We need something to keep a motor's rear ball bearing in its seat when the shaft is pulled outward. The datum is the bearing's front face, on the shaft's axis.

The bearing is 19 mm outside. Only its outer ring may be touched: the inner ring, 10.2 across, turns with an 8.5 mm shaft that passes through. The outer ring stands 0.2 proud of the bracket's flat pad, 27.4 across. Two 2.3 mm holes run through the bracket, opposite each other at 11.5 radius, and can be reached only from the back, 8 mm behind the datum.

Bosses round the pad leave a 27.6 mm circle free, and cast resin begins 2.4 mm in front. The steady pull is 28 N, and a dropped parcel may add 100 N. 50,000 a year.

The front is out of reach once the motor is closed, so the piece has to act as its own nut. It is a flat ring of DC01 steel, stamped and then tapped M2 in two places at 11.5 mm radius. Screws from the back pull it forward-to-back against the bearing.

At 2 mm thick it gives each screw five threads, and leaves 0.4 mm to the resin. M2 x 10 screws span the 8 mm to the datum and fill the thread.

The 16 mm bore overlaps the outer ring by 1.5 mm and stays 2.9 mm clear of the inner ring. The outside is 27 mm, 0.3 inside the bosses. Since the bearing stands 0.2 proud, the plate clamps the bearing and not the pad.

CAD program (build123d, mm):

```python
"""Bearing retainer. z points to the back, from the ring's front face; the bearing's front face lies at z = 2."""

from build123d import *

HUB_HOLE_D = 16
SMALL_D = 2  # M2 thread, drawn at its outside diameter
RETAINER_SCREW_R = 11.5
RETAINER_THICK = 2
RETAINER_D = 27


def plain_ring(bore, outside, high):
    with BuildPart() as ring:
        with BuildSketch():
            Circle(outside / 2)
            Circle(bore / 2, mode=Mode.SUBTRACT)
        extrude(amount=high)
    return ring.part


with BuildPart() as retainer:
    add(plain_ring(HUB_HOLE_D, RETAINER_D, RETAINER_THICK))
    with PolarLocations(RETAINER_SCREW_R, 2):
        Hole(SMALL_D / 2)

result = retainer.part
```
